The large pulley of a belt drive turns the overhead weapon of a combat robot. Depths are measured down from the underside of the weapon's flange.
- The flange is 34 mm across and 5 mm thick, with four M3 threads at (±9, ±9). A 12.5 mm shoulder of the spindle runs down through the middle.
- The belt is GT2, 6 mm wide, with its middle at 14.5 mm. The ratio needs 108 teeth. The small pulley has a flange on each side of the belt.
- The belt is endless and must go on from above with the pulley in place.
- A fixed bearing housing, 25 mm across, stands below with its top at 10.4 mm.
- A fixed post stands 39 mm from the axis, and a fixed arm crosses below at 22 mm.
- Torque 0.49 N m, speed up to 700 rpm.
- Two a year, as light as is sensible.

The belt runs lower than the top of the bearing housing, so the pulley has to reach down round it. That makes it a dish: a boss under the flange, a sloping web, and a toothed rim hanging below. With 108 teeth and only two pieces a year, nylon powder printing gives this shape in one piece without a tool.

The boss is 5.5 mm thick. With 3 mm screw heads under it, 1.9 mm stays free above the housing. Torque is no problem: 0.49 N m is 14 N at the belt and about 10 N at each screw. So the web is only 2.3 to 2.5 mm and has twelve 7 mm holes, and the rim is 3 mm.

The only belt flange is at the bottom. The upper edge is chamfered by 1 mm instead, so the belt slides down over it. The small pulley's two flanges keep it from climbing off again. The flange is 72 mm across and passes the fixed post by 3 mm. The middle hole is 12.8 mm, an easy fit over the shoulder.

CAD program (CadQuery, mm):

```python
"""Rotor pulley. A dish that hangs from the spindle's flange, and brings its teeth down round the bearing housing.

z = 0 is the pulley's underside, 19 mm below the underside of the flange, and z points up.
"""

import math
import cadquery as cq

PITCH = 9
DECK_Z = 81  # top of the weapon's flange, above the floor
RING_SEAT_D = 12.5  # the spindle's shoulder
HUB_D = 34
HUB_FLANGE = 5
HUB_SCREWS = [(x * PITCH, y * PITCH) for x in (-1, 1) for y in (-1, 1)]
LEAD_IN = 0.5
BELT_PITCH = 2
BELT_Z = 61.5  # middle
BELT_LAND = 0.254  # inside the pitch line
ROTOR_TEETH = 108
GROOVE_W = 1.3
GROOVE_DEPTH = 0.8
PULLEY_FACE = 7
PULLEY_FLANGE = 1
PULLEY_LIP = 1.9  # a flange stands so far above the teeth
PULLEY_Z = BELT_Z - PULLEY_FACE / 2 - PULLEY_FLANGE  # underside of both pulleys
PULLEY_RIM = 3
PULLEY_WEB = 2.5
PULLEY_BOSS = 5.5
PULLEY_LEAD_IN = 1  # the rotor pulley has no upper flange, and the belt goes on over this chamfer
PULLEY_HOLES = (12, 7)  # lightening holes: count, diameter
PULLEY_PLAY = 0.3  # on the spindle
ROTOR_PITCH_R = ROTOR_TEETH * BELT_PITCH / math.tau
M3_CLEAR = 3.4

outer_r, top = ROTOR_PITCH_R - BELT_LAND, DECK_Z - HUB_FLANGE - PULLEY_Z
rim_r, rim_top, boss = outer_r - PULLEY_RIM, PULLEY_FLANGE + PULLEY_FACE + PULLEY_LEAD_IN, top - PULLEY_BOSS

grooves = (
    cq.Workplane("XY", origin=(0, 0, PULLEY_FLANGE))
    .polarArray(outer_r, 0, 360, ROTOR_TEETH)
    .slot2D(2 * GROOVE_DEPTH, GROOVE_W)
    .extrude(top - PULLEY_FLANGE)
)

pulley = (
    cq.Workplane("XZ")
    .polyline([
        (rim_r, 0), (outer_r + PULLEY_LIP, 0), (outer_r + PULLEY_LIP, PULLEY_FLANGE), (outer_r, PULLEY_FLANGE),
        (outer_r, rim_top - PULLEY_LEAD_IN), (outer_r - PULLEY_LEAD_IN, rim_top),
        (HUB_D / 2, boss + PULLEY_WEB), (HUB_D / 2, top), (0, top), (0, boss),
        (HUB_D / 2, boss), (rim_r, rim_top - PULLEY_WEB * 3 / 4),
    ])
    .close()
    .revolve(360, (0, 0, 0), (0, 1, 0))
    .cut(grooves)
    .faces(">Z").workplane(origin=(0, 0, top))
    .cskHole(RING_SEAT_D + PULLEY_PLAY, RING_SEAT_D + PULLEY_PLAY + 2 * LEAD_IN, 90)
    .polarArray((HUB_D / 2 + rim_r) / 2, 0, 360, PULLEY_HOLES[0])
    .hole(PULLEY_HOLES[1])
    .pushPoints(HUB_SCREWS)
    .hole(M3_CLEAR)
)

result = pulley
```
